Each pole of a small drone's removable battery meets the circuit board through one of these. Pupils slide the battery in and out several times a day.

Sizes are from the board's top face and the centres of the mounting holes; "ahead" is the way the battery slides in.
- Board: 0.8 mm thick, two plated 1.6 mm holes side by side, 2.6 mm apart, with a solder land ahead of them.
- The battery comes from behind. Once home, its floor is 1.4 mm above the board up to 10.1 mm ahead. Beyond that runs a slot 4.8 mm wide; its roof slopes up to 1.85 mm above the board at 12.85 mm ahead, and from there it is open up to the finger.
- In the slot a flat gold-plated finger faces down, 2.35 mm above the board. Its usable front end is 20.5 mm ahead.
- Contact must last over the final 3 mm of travel.
- Contact force: at least 1.5 N.
- Current: 8 A at full throttle.
- 100,000 a year.

The job is a spring that carries 8 A and wipes its mate every day. Phosphor bronze strip of 0.4 mm, stamped and bent, does both; gold over nickel keeps the contact resistance steady.

Two 0.8 mm tails go through the holes, and a 2.5 mm foot is soldered flat, so the joint takes the bending. The leaf stays low under the battery's floor, then climbs to its crown 17.4 mm ahead of the holes. That leaves 3 mm of finger for the travel.

It is bent 4° further than it sits, which presses the crown down by 1 mm. With a mean I of 0.0157 mm⁴, taper and slot counted, and 14 mm of free length, F = 3 · 110,000 · 0.0157 · 1 / 14³ = 1.9 N. Stress at the root is 1.9 · 14 / 0.091 mm³ = 290 MPa, within spring temper.

The width tapers from 3.4 to 2.6 mm, and a slot splits the tip into two crowns, so dirt under one doesn't break the circuit. The leaf's 1.4 mΩ loses 0.09 W at 8 A.

The part in build123d (millimetres):

```python
"""Battery contact. Battery contact leaf: two tails through the main board, a foot soldered to its land, and a tapered, forked ramp with two crowns. It lies on z = 0, the board's top face, and points to +x, which is ahead; the centres of the mounting holes are at x = 0.45.
It is drawn as it sits; it is bent 4 degrees further, so that its crowns are pressed down by 1 and bear on their finger with about 2 N."""

from build123d import *

LEAF_W = 3.4
LEAF_TIP_W = 2.6
LEAF_T = 0.4
LEAF_R = 1.2
LEAF_TAIL_W = 0.8
LEAF_SLOT = 0.5
LEAF_FORK = 7.5
LEAF_FOOT = 2.5
LEAF_TIP = 0.7
LEAF_DROP = 30
LEAF_TAIL = 1.65
LEAF_NECK = 0.1
LEAF_RAMP, LEAF_RISE, LEAF_CLIMB, LEAF_KNEE = 7.5, 4, 6, 9  # low under the cell, then up to the finger


def block(x0, x1, y0, y1, z0, z1):
    return Solid.make_box(abs(x1 - x0), abs(y1 - y0), abs(z1 - z0), Plane((min(x0, x1), min(y0, y1), min(z0, z1))))


def slab(plane, points, t0, t1):
    """A polygon in a plane, drawn from t0 to t1 along its normal."""
    return Solid.extrude(Face(Wire.make_polygon([plane.from_local_coords((u, v, t0)) for u, v in points])), plane.z_dir * (t1 - t0))


LEAF = [(LEAF_TAIL - LEAF_R, -90), (LEAF_FOOT, LEAF_RISE), (LEAF_RAMP, LEAF_KNEE), (LEAF_CLIMB, -LEAF_RISE - LEAF_KNEE - LEAF_DROP), (LEAF_TIP, 0)]

mid_r = LEAF_R + LEAF_T / 2
root, crown = mid_r + LEAF_FOOT, mid_r + LEAF_FOOT + LEAF_RAMP + LEAF_CLIMB
with BuildPart() as part:
    with BuildSketch(Plane.XZ):
        with BuildLine() as path:
            at, heading = Vector(0, -LEAF_TAIL), 90
            for length, bend in LEAF:
                way = Vector(1, 0).rotate(Axis.Z, heading)
                at = Line(at, at + way * length) @ 1
                if bend:
                    at, heading = JernArc(at, way, mid_r, bend) @ 1, heading + bend
        trace(line_width=LEAF_T)
    extrude(amount=LEAF_W / 2, both=True)
    add(block(-1, mid_r + LEAF_NECK, LEAF_TAIL_W - LEAF_W / 2, LEAF_W / 2 - LEAF_TAIL_W, -2, 1), mode=Mode.SUBTRACT)
    add(block(LEAF_FORK, crown + 3, -LEAF_SLOT / 2, LEAF_SLOT / 2, -1, 4), mode=Mode.SUBTRACT)
    taper = [(root, LEAF_W / 2), (crown, LEAF_TIP_W / 2), (crown + 3, LEAF_TIP_W / 2), (crown + 3, LEAF_W), (root, LEAF_W)]
    add([slab(Plane.XY, [(x, side * y) for x, y in taper], -1, 4) for side in (1, -1)], mode=Mode.SUBTRACT)

result = part.part
```
